Behind the moving spray head of a laboratory applicator, this lining closes a niche and keeps spray and fingers out of the housing. Datum: centre line, front of the housing, deck face; x right, y back, z up, in mm.

- Two sheet columns flank the niche. Their inner returns have hidden faces at x −149.5 and 169.5. The columns' front bends need the first 3 mm of depth.
- M3 screws come through the returns from the niche side at y 10.5, z 53 and 223. The far side cannot be reached.
- The head's cover sweeps to y 42. A belt clamp's screws sweep to y 54, up to z 7.4.
- A fixed belt drive runs beneath, as high as z 5.8.
- The roof's underside is at z 277.8 at y 0 and rises backward at 12°.
- Solvent mist, no load. One per machine, 150 machines a year.

With no load to carry, the lining only has to be closed, stiff enough not to rattle, and paintable. I make it from 1.5 mm DC01, laser cut, bent twice into a U and powder coated.

The back's front face stands at y 56, which leaves 14 mm behind the head and 2 mm behind the belt clamp's screws. The lower edge is at z 7, 1.2 mm over the fixed belt drive, so the gap to the mechanism stays small.

The wings lie against the hidden faces of the columns' returns, so their front edges do not show. They start at y 3, clear of the columns' bends. Each has two 4.2 mm holes for pressed-in M3 nuts, because nobody can hold a loose nut there.

The wings' top edges slope at 12° with the roof and stay about 0.5 mm below it. The back's top edge is cut level, 0.8 to 1.1 mm below the roof. That closes the niche without the lining holding the roof up.

CAD program (CadQuery, mm):

```python
"""Inner wall."""

from math import radians, tan
import cadquery as cq

DEPTH = 378
BACK_Z = 385
LEAN = 12  # the roof falls forward by this angle
TOWER_Y = 290  # front of the rear housing
NICHE_LEFT, NICHE_RIGHT, NICHE_Y = -148, 168, 346
SHEET = 1.5
NICHE_Z = 94
NICHE_SCREW_Y, NICHE_SCREW_Z = 300.5, (140, 310)
SLOPE = tan(radians(LEAN))
TURN = 2 * SHEET
CLINCH_HOLE = {3: 4.2, 4: 5.4}


def roof(y):
    return BACK_Z - (DEPTH - y) * SLOPE


def make_inner_wall():
    """The niche that the head runs in; the origin is at its lower edge, on the machine's middle."""
    left, right, front = NICHE_LEFT - 2 * SHEET, NICHE_RIGHT + 2 * SHEET, TOWER_Y + 3 - NICHE_Y
    top = lambda y: roof(NICHE_Y + y) - 2 - NICHE_Z
    high = top(-SHEET)

    def block(inset, radius):
        """A block open to the front, with its two rear corners rounded."""
        return (
            cq.Workplane("XY")
            .box(right - left - 2 * inset, SHEET - inset - front, high, centered=False)
            .translate((left + inset, front, 0))
            .edges("|Z and >Y")
            .fillet(radius)
        )

    wall = block(0, TURN).cut(block(SHEET, TURN - SHEET))

    # the wings' upper edges follow the roof
    above = (
        cq.Workplane("YZ")
        .polyline([(-SHEET, high), (front, top(front)), (front, high)])
        .close()
        .extrude(right + 1, both=True)
    )
    screws = (
        cq.Workplane("YZ")
        .pushPoints([(NICHE_SCREW_Y - NICHE_Y, z - NICHE_Z) for z in NICHE_SCREW_Z])
        .circle(CLINCH_HOLE[3] / 2)
        .extrude(right + 1, both=True)
    )
    return wall.cut(above).cut(screws)


result = make_inner_wall()
```
